Design the link between an air cylinder's piston rod and the steel plate that it pushes against a pack of boards.

The rod is 20 mm thick and ends in a thread M16x1.5, 32 mm long. A lock nut, 8 mm high and 24 mm across flats, sits against the rod's shoulder. From that shoulder to the back of the 12 mm thick push plate must be 49 mm. When the rod is drawn back, the link enters a 32 mm bore in an iron post and must not touch it.

At 8 bar the 63 mm cylinder pushes with 2.49 kN. On a pack 40 mm high, the boards' reaction acts 31 mm off the rod's axis, so the link is bent as well. The plate must come off the rod for service.

It works twice a minute among wood dust. Quantity: 150 a year.

The lock nut takes 8 of the 49 mm, so the link is a round sleeve 41 mm long. It is turned from S235, which welds well, then welded to the push plate and blackened with it. The rod screws in and the nut locks it, so the plate can be taken off again.

The outside is 24 mm, the nut's width across flats, so the nut beds on the full end face. In the post's 32 mm bore this leaves 4 mm all round.

The M16x1.5 thread is 32 mm deep and could take the whole rod end; with the nut in place 24 mm are engaged. Beyond the tapping hole 6 mm stay solid at the welded end.

The weakest section is the empty thread behind the rod's tip, 24 mm outside and 16 mm inside. Bending gives 2,490 x 31 / 1,089 mm³ = 71 MPa and the push 10 MPa, about a third of yield.

CAD program (FreeCAD, mm):

```python
"""Rear sleeve: its welded end, on the push plate's back, is at z = 0, and z points toward the rod."""

import FreeCAD as App
import Part
from FreeCAD import Vector

FOOT_X = (-280, 280)
POST_W = 60
GANTRY_W = FOOT_X[1] - FOOT_X[0] + POST_W
PUSHER_SPARE = 25  # stroke left in the side cylinders as drawn; drawn back, the pushers leave a finger's room at the post
REAR_CYLINDER = dict(stroke=75, out=37, thread=16, pitch=1.5, end=32, spare=PUSHER_SPARE)
ROD_NUT_H = 8
PUSHER_X = 162
PUSHER_T = 12
SLEEVE_D = (20, 24)
THIN_NUT = {8: 4, 12: 6, 16: ROD_NUT_H}
DOWN = Vector(0, 0, -1)


def tapped(shape, point, way, d, depth, pitch):
    """Blind threads, their cores drilled two pitches deeper."""
    thread = Part.makeCylinder(d / 2, depth, point, way)
    core = Part.makeCylinder(round(d - pitch, 1) / 2, depth + 2 * pitch, point, way)
    return shape.cut(thread).cut(core)


def rod_shoulder(c):
    """From a cylinder's mounting face, as drawn."""
    return c["out"] + c["stroke"] - c["spare"]


def sleeve_length(c):
    return GANTRY_W / 2 - rod_shoulder(c) - THIN_NUT[c["thread"]] - PUSHER_X - PUSHER_T


def rod_sleeve(c, d):
    length = sleeve_length(c)
    body = Part.makeCylinder(d / 2, length)
    return tapped(body, Vector(0, 0, length), DOWN, c["thread"], c["end"], c["pitch"])


sleeve = rod_sleeve(REAR_CYLINDER, SLEEVE_D[1])

result = sleeve
Part.show(result)
```
